- Takes the drive from a motor's pinion to the sun gear of a robot's hollow base reducer, round a cable tube.
- Datum: the sun gear's upper face, on the base axis. There it has a 78 mm pilot, 3.5 high, and six M6 threads on a 98 mm circle.
- Pinion: 35 teeth, module 2, 20°, axis 120 mm away, with teeth from 1 mm below the datum to 19 above.
- Ball bearing 75 × 95 × 10: its lower face is 21 mm above the datum.
- The fixed cable tube, 60 mm in diameter, passes through the middle.
- The housing is 199 mm in diameter, with its ceiling 21 mm above the datum.
- 56 N m at peak, up to 1225 rpm, in grease. Smooth running matters for positioning.
- 300 a year.

A 120 mm centre distance with 35 teeth at module 2 leaves 85 teeth here, 174 mm over the tips.

The tooth force is only 56/0.085 = 660 N. On an 18 mm face that bends the teeth at about 41 MPa and presses their flanks at about 410 MPa, against some 700 MPa that tempered 42CrMo4 bears, so they don't need a hard case. Quenched and tempered 42CrMo4 is turned first, then hobbed last on its finished pilot, and no later quench can distort the teeth.

The face is 1 mm narrower than the pinion's at each side, so small height errors keep full contact. The 64 mm bore clears the tube by 2 mm all round. A 78 mm recess underneath centres the gear on the sun gear, and six screw heads sink 7 mm into its upper face. Above, an 80 mm shoulder with a 1.5 mm root radius sets the bearing's height, and the journal is 75.01 mm for a light press fit.

The part in CadQuery (millimetres):

```python
"""Centre gear, drawn at its height in the robot: the datum, the sun gear's upper face, is at z = 245."""

import math
import cadquery as cq

LEAD_IN = 0.5
CLEARANCE = {3: 3.4, 4: 4.5, 5: 5.5, 6: 6.6, 8: 9, 10: 11, 12: 13.5}
COUNTERBORE = {4: 8, 5: 10, 6: 11, 8: 15, 10: 18, 12: 20}
GRIP_ON_SHAFT = 0.01
TUBE = 60
MODULE = 2
WHEEL_TEETH = 85
BACKLASH = 0.05
GEAR_FOOT, GEAR_TOP, GEAR_CEILING = 245, 263, 266
GEAR_BEARING = (75, 95, 10)


def polar(radius, angle):
    return radius * math.cos(math.radians(angle)), radius * math.sin(math.radians(angle))


def ring(circle, count, first=0.0):
    return [polar(circle / 2, first + 360 * k / count) for k in range(count)]


SUN_SCREWS = ring(98, 6)


def gear_outline(teeth, z):
    """Involute teeth of 20 degrees, the first on +X."""
    pitch = MODULE * teeth / 2
    base, root, tip = pitch * math.cos(math.radians(20)), pitch - 1.25 * MODULE, pitch + MODULE

    def half(radius):
        angle = math.acos(min(base / radius, 1))
        return math.degrees((math.pi * MODULE / 2 - BACKLASH) / (2 * pitch) + math.tan(math.radians(20)) - math.radians(20) - math.tan(angle) + angle)

    foot, step = max(base, root + 0.3 * MODULE), 360 / teeth
    middle = (foot + tip) / 2
    outline = cq.Workplane("XY", origin=(0, 0, z)).moveTo(*polar(foot, -half(foot)))
    for k in range(teeth):
        a = k * step
        outline = (
            outline
            .threePointArc(polar(middle, a - half(middle)), polar(tip, a - half(tip)))
            .lineTo(*polar(tip, a + half(tip)))
            .threePointArc(polar(middle, a + half(middle)), polar(foot, a + half(foot)))
            .threePointArc(polar(root, a + step / 2), polar(foot, a + step - half(foot)))
        )
    return outline.close()


GEAR_BORE, GEAR_JOURNAL, GEAR_END, SUN_PILOT = TUBE + 4, GEAR_BEARING[0] + GRIP_ON_SHAFT, GEAR_CEILING + GEAR_BEARING[2], (78, 4)
GEAR_HUB, HUB_ROOT = GEAR_BEARING[0] + 5, 1.5

# Hub and bearing journal
hub = (
    cq.Workplane("XZ")
    .moveTo(0, GEAR_TOP - 1)
    .lineTo(GEAR_HUB / 2 + 2, GEAR_TOP - 1)
    .lineTo(GEAR_HUB / 2 + 2, GEAR_TOP)
    .lineTo(GEAR_HUB / 2 + HUB_ROOT, GEAR_TOP)
    .tangentArcPoint((-HUB_ROOT, HUB_ROOT))
    .lineTo(GEAR_HUB / 2, GEAR_CEILING)
    .lineTo(GEAR_JOURNAL / 2, GEAR_CEILING)
    .lineTo(GEAR_JOURNAL / 2, GEAR_END - LEAD_IN)
    .lineTo(GEAR_JOURNAL / 2 - LEAD_IN, GEAR_END)
    .lineTo(0, GEAR_END)
    .close()
    .revolve(360, (0, 0, 0), (0, 1, 0))
)

# Recess for the sun gear, with its lead-in
pilot_d, pilot_depth = SUN_PILOT
pilot = (
    cq.Workplane("XZ")
    .polyline([
        (0, GEAR_FOOT),
        (pilot_d / 2 + LEAD_IN, GEAR_FOOT),
        (pilot_d / 2, GEAR_FOOT + LEAD_IN),
        (pilot_d / 2, GEAR_FOOT + pilot_depth),
        (0, GEAR_FOOT + pilot_depth),
    ])
    .close()
    .revolve(360, (0, 0, 0), (0, 1, 0))
)

gear = (
    gear_outline(WHEEL_TEETH, GEAR_FOOT)
    .extrude(GEAR_TOP - GEAR_FOOT)
    .union(hub)
    .cut(pilot)
    .copyWorkplane(cq.Workplane("XY", origin=(0, 0, GEAR_TOP)))
    .circle(GEAR_BORE / 2)
    .cutThruAll()
    .copyWorkplane(cq.Workplane("XY", origin=(0, 0, GEAR_TOP)))
    .pushPoints(SUN_SCREWS)
    .cboreHole(CLEARANCE[6], COUNTERBORE[6], 7)
)

result = gear
```
